Needed: 20,000 upper links a year for the parallelogram lift arm of a monitor mount, used indoors. The link also sets the arm's end stops.

- Datum: near hinge axis. The far hinge is 210 mm away. Both use 6 mm pins in bought bushes, 8 mm outside, with 1 mm flanges.
- The end blocks' cheeks are 34 mm apart. Each block has an upright barrel of 13 mm radius, its axis 20 mm beyond the hinge.
- A lower link, 25.6 mm wide, nests inside. A spring eye with spacers, 24 mm wide in all, sits on the far pin.
- Lower stop, 32° down: an upright face 12 mm behind the near hinge, 11 to 17 mm each side of centre.
- Upper stop, 52° up: upright pads 7.5 mm to the arm's side of the far hinge, starting 43 mm below it, 14 to 17 mm each side of centre.
- Load: about 1.1 kN pull, plus a share of 8.7 N m twist.

The neighbours inside call for a channel open below. It is 31.6 mm wide outside, which is the cheek gap less flanges and 0.2 mm play a side. In 2 mm sheet that leaves 27.6 mm inside, 1 mm clear of the lower link on each side.

The stops need no extra piece. The near end of each side is cut at a slant that lies flat on the block's face at 32° down. The far end is cut to lie on the pads at 52° up. The sides reach 28 mm below the hinge line, so about 11 mm of edge bears on each pad.

The web would strike the barrels as the link tilts, so it is notched at both ends: 20 mm wide at the near end, a 12 mm radius at the far one.

At the hinges, 550 N a side on 8 × 2 mm is 34 MPa, easy for S355. The link is stamped, its holes are reamed in line, and it is powder coated.

CAD program (OpenSCAD, mm):

```openscad
// Upper link.

$fn = 96;
EPS = 0.01;

SLOPE_UP = 52;
SLOPE_DOWN = -32; // lower stop
DRAFT = 2;
HINGE_X = 20;
HINGE_GAP = 51;
CHEEK_EDGE = 8;
FORK_FLOOR = 8;
FORK_HALF = 17;
PAD_HALF = 14;
PAD_H = 8;
BUSH_D = 8;
BUSH_T = 1;
END_PLAY = 0.2;
LIFT_L = 210;
SHEET = 2;
UPPER_WEB = 9;
UPPER_DEPTH = 28;
UPPER_END = 7.5;
// clear the barrels: root from the hinge, and width or radius
NEAR_NOTCH = [4, 20];
FAR_NOTCH = [2, 12];
UPPER_HALF = FORK_HALF - BUSH_T - END_PLAY;
STOP_FACE = CHEEK_EDGE - PAD_HALF * tan(DRAFT) + 0.05; // a pad's end, from its hinge

function xy(p) = [p[0], p[1]];

// The points that replace corner p, between its neighbours a and b.
function corner(a, p, b) =
    len(p) == 2 ? [p] :
    let (
        r = p[2],
        tip = xy(p),
        u = (a - tip) / norm(a - tip),
        v = (b - tip) / norm(b - tip),
        half = acos(u * v) / 2,
        centre = tip + (u + v) / norm(u + v) * r / sin(half),
        first = tip + u * r / tan(half) - centre,
        start = atan2(first[1], first[0]),
        turn = 180 - 2 * half,
        sweep = -sign(cross(u, v)) * turn,
        steps = ceil($fn * turn / 360)
    )
    [for (i = [0:steps])
        let (angle = start + sweep * i / steps)
        centre + r * [cos(angle), sin(angle)]];

// A polygon's points, from (x, y) or (x, y, corner radius).
function rounded(points) =
    let (n = len(points))
    [for (i = [0:n - 1])
        each corner(xy(points[(i + n - 1) % n]), points[i], xy(points[(i + 1) % n]))];

// A prism, half to each side of XZ, on a polygon through (x, z) or (x, z, corner radius).
module outline(points, half) {
    rotate([90, 0, 0])
        linear_extrude(height = 2 * half, center = true)
            polygon(rounded(points));
}

// A block's section, with its two upper corners rounded.
module section(half, bottom, top, r) {
    polygon(rounded([
        [-half, bottom],
        [half, bottom],
        [half, top, r],
        [-half, top, r]
    ]));
}

// A sheet channel. The web's outer face lies at z = web, the sides run down from it;
// side starts and ends just above that face.
module channel(side, half, web, t = SHEET) {
    x0 = side[0][0];
    x1 = side[len(side) - 1][0];
    depth = web - min([for (p = side) p[1]]);
    intersection() {
        outline(side, half + EPS);
        translate([x0 - t, 0, 0])
            rotate([90, 0, 90])
                linear_extrude(height = x1 - x0 + 2 * t)
                    difference() {
                        section(half, web - depth - t / 2, web, 2 * t);
                        section(half - t, web - t - depth, web - t, t);
                    }
    }
}

// Its end edges are the lift's stops: the near one on the lower block's floor,
// the far one on the upper block's pads.
function upper_side() =
    let (
        far = LIFT_L + UPPER_END,
        gap = HINGE_X - FORK_FLOOR,
        down = SLOPE_DOWN,
        up = SLOPE_UP,
        pad = PAD_H + 3 - HINGE_GAP,
        knee_x = -STOP_FACE * cos(up) + pad * sin(up),
        knee_z = STOP_FACE * sin(up) + pad * cos(up)
    )
    [
        [-UPPER_END, UPPER_WEB + EPS],
        [-UPPER_END, (gap - UPPER_END * cos(down)) / sin(down), 4],
        [(-gap - UPPER_DEPTH * sin(down)) / cos(down), -UPPER_DEPTH, 2],
        [LIFT_L - (STOP_FACE + UPPER_DEPTH * sin(up)) / cos(up), -UPPER_DEPTH, 1],
        [LIFT_L + knee_x, knee_z, 4],
        [far, -UPPER_END, 4],
        [far, UPPER_WEB + EPS]
    ];

module near_notch() {
    translate([-UPPER_END, 0, 0])
        linear_extrude(height = UPPER_WEB + EPS)
            offset(r = 2)
                square([2 * (UPPER_END + NEAR_NOTCH[0]) - 4, NEAR_NOTCH[1] - 4], center = true);
}

module far_notch() {
    translate([LIFT_L + FAR_NOTCH[0] + FAR_NOTCH[1], 0, 0])
        cylinder(r = FAR_NOTCH[1], h = UPPER_WEB + EPS);
}

module bores() {
    for (x = [0, LIFT_L])
        translate([x, 0, 0])
            rotate([90, 0, 0])
                cylinder(d = BUSH_D, h = 2 * FORK_HALF, center = true);
}

difference() {
    channel(upper_side(), UPPER_HALF, UPPER_WEB);
    near_notch();
    far_notch();
    bores();
}
```
